Each of a dry-type transformer's three coils is wound on this part, which then slides over a core leg and insulates the 120 V inner winding from the earthed steel. The leg is 95 mm wide and 130 mm deep, between yokes 430 mm apart; measured from its axis, wedges 1.5 mm thick and 110 mm wide fill the gap at each side, and pairs of wedges 3 mm thick and 20 mm wide, centred 30 mm to left and right, fill it at front and rear. The winding is 380 mm high, centred on the leg, lies directly on the part's sides and stands on 10 mm sticks at front and rear, 8 mm wide, in the middle and 42 mm to left and right (at the front left a lead and its packer take the stick's place); a short circuit presses it inward with 0.57 MPa, windings average up to 155 °C, each extra millimetre of wall widens the three-legged core by 4 mm, and 1,800 are needed a year.

This is both the former for the coil and its insulation to the core. It is wound from aramid paper, which suits the 155 °C, and is impregnated with the finished coil.

- **Bore:** 98 x 136 mm leaves 1.5 mm at each side of the leg and 3 mm at front and rear, exactly what the wedges fill. The 3 mm inside corners still clear the leg's sharp edges.
- **Wall:** 2 mm. At the left and right sides, fault pressure passes straight through the wall into the wedges and the leg, so the wall is squeezed there and need not be a stiff beam. A 3 mm wall would make the core 4 mm wider. At front and rear, two wedges alone would leave the wall too weak: the middle stick brings 0.57 MPa x 42 mm = 24 N per millimetre of height onto a span of 40 mm between the wedges, and even with its ends held the wall then sees 24 x 40 / 8 / (2² / 6) = 180 MPa, where impregnated aramid paper bears about 100 MPa. The wedges' designer is therefore asked for a third wedge at front and at rear, 3 mm thick and 20 mm wide like the others, centred behind the middle stick; the bore has room for it, with 10 mm free on either side. It backs the stick's whole width of 8 mm, so there too the wall is only squeezed, with 24 / 8 = 3 MPa. Until both third wedges are fitted, the transformer must not be put into service. The outer sticks press beside the corners, where the wall spans only 9 mm.
- **Height:** 426 mm leaves 2 mm to each yoke. The tube stands 23 mm beyond each end of the winding, so any leakage path from the conductor's edge must climb that far before it can turn over the tube's end towards the leg.

The model, in build123d:

```python
"""Winding tube."""

from build123d import *

LEG_W = 95
STACK = 130
TUBE_H = 426
TUBE_PLAY = 1.5
TUBE_R = 3
TUBE_T = 2
WEDGE_T = 3


def grown(ring, build):
    """A coil's outline (half width, reach to front and rear, corner radius) after one more build."""
    return tuple(size + build for size in ring)


TUBE_IN = (LEG_W / 2 + TUBE_PLAY, STACK / 2 + WEDGE_T, TUBE_R)
TUBE_OUT = grown(TUBE_IN, TUBE_T)


def coil_outline(ring):
    half_width, reach, radius = ring
    with BuildSketch() as outline:
        RectangleRounded(2 * half_width, 2 * reach, radius)
    return outline.sketch


inside = TUBE_IN
outside = TUBE_OUT
height = TUBE_H

with BuildPart() as sleeve:
    with BuildSketch():
        add(coil_outline(outside))
        add(coil_outline(inside), mode=Mode.SUBTRACT)
    extrude(amount=height / 2, both=True)

result = sleeve.part
```
